Two ball bearings carry the ankle shaft of a prosthetic foot, one at each side of the foot's hub. This part keeps a bearing's inner ring at its distance from the hub.

- Shaft: 19.97 mm.
- Hub face: 23.5 mm from the middle plane, 34 mm across.
- Inner ring: its near face is at 27 mm; 20 bore, 25 outside.
- The bearing's seal starts just outside the inner ring and must not be rubbed.
- The bearing's housing has a 38 mm opening round this place.
- Load: clamping, and a side push of up to 1,000 N, about the wearer's weight.
- It turns with the shaft.
- Two per prosthesis, so 120 a year.

A plain ring does this, 3.5 mm long, which is the distance from hub face to inner ring.

Its outside is 25 mm, equal to the inner ring's. It supports the ring and ends where the seal begins. The bore is 20.1 mm, so it slips over the 19.97 mm shaft without play that matters. That leaves a wall of about 2.5 mm and, inside the chamfers, a face of 131 mm². A side push of 1,000 N presses on it with only 8 MPa, so ordinary 6061 aluminium is enough.

It is turned and parted off from bar. Length is the size to watch, because it sets where the bearing sits. Both ends have 0.3 mm chamfers, so that no burr holds the ring off its seat and either end can go first.

The part in CadQuery (millimetres):

```python
"""Ankle spacer. Its end at z = 0 lies on the hub's face, 23.5 from the middle plane; z points outward."""

import cadquery as cq

ANKLE_BEARING = (20, 42, 8)  # 16004-2RS: bore, outside, width
LEAD_IN = 0.3
SHANK_FACE = 35
ANKLE_FACE = SHANK_FACE
HUB_HALF = 23.5
SPACER_WALL = 2.5
bore = ANKLE_BEARING[0] + 0.1
outside = ANKLE_BEARING[0] + 2 * SPACER_WALL
length = ANKLE_FACE - ANKLE_BEARING[2] - HUB_HALF
edge = LEAD_IN

result = (
    cq.Workplane("XY")
    .circle(outside / 2)
    .circle(bore / 2)
    .extrude(length)
    .edges("%CIRCLE")
    .chamfer(edge)
)
```
